This part joins a mower's free front wheel to its swivel. Heights are from the ground, with the swivel axis as the other datum.

- Swivel: two ball bearings, bore 8, at heights 116 to 123 and 136 to 143. Their housing's underside is at 111.
- Wheel: 94 across and 52 wide, axle at height 47, trailing the swivel axis by 28 and centred on it sideways. Its two bearings also have an 8 bore, with outer faces 20 either side of the wheel's middle.
- Shoulders and clips: two sleeves, bore 8 and 11 across, are welded onto this part, one 2 long under the lower swivel bearing and one 8 long against the outer face of one wheel bearing. A push-on clip, 1 thick, sits at each end of the part, behind the other bearing of each pair.
- Load: 54 N at rest on one wheel, with shocks of three times that.
- Long wet grass must not wind up or wedge beside the wheel.
- Quantity: 100,000 a year.

Both pairs of bearings have an 8 mm bore, so a single 8 mm rod can be swivel pin, arm and axle at once. It needs no welded fork, and the wheel has a leg on one side only, with 10 mm between them for grass to fall out.

The rod is stainless 304, cut to about 200 mm and given three square bends on a wire bender, all with a 12 mm centreline radius, so one tool serves. From the swivel it turns into a level arm that passes 4 mm over the wheel and 5 mm under the housing. The arm reaches back 28 mm and aside 40 mm, then the leg drops to the axle. The axle ends 24 mm past the wheel's middle, inside its outer face.

The leg bends most: 54 × 40 / 50.3 = 43 MPa at rest and about 130 MPa in a shock, below the steel's yield.

CAD program (build123d, mm):

```python
"""Caster rod. The swivel axis is x = y = 0; the ground lies at z = DECK_Z, so heights here are 14 more than the brief's."""

from build123d import *

DECK_Z = 14  # the ground on which the wheel stands
CASTER_R = 47
CASTER_TRAIL = 28
ROD_D, ROD_BEND, ROD_SIDE, ROD_ARM_Z, ROD_TOP, ROD_END = 8, 12, 40, 116, 163, 24
CASTER_Z = DECK_Z + CASTER_R
ROD_CORNERS = [(0, 0, ROD_TOP), (0, 0, ROD_ARM_Z), (CASTER_TRAIL, -ROD_SIDE, ROD_ARM_Z), (CASTER_TRAIL, -ROD_SIDE, CASTER_Z), (CASTER_TRAIL, ROD_END, CASTER_Z)]

with BuildPart() as rod:
    with BuildLine():
        FilletPolyline(*ROD_CORNERS, radius=ROD_BEND)
    with BuildSketch(Plane.XY.offset(ROD_TOP)):
        Circle(ROD_D / 2)
    sweep()

result = rod.part
```
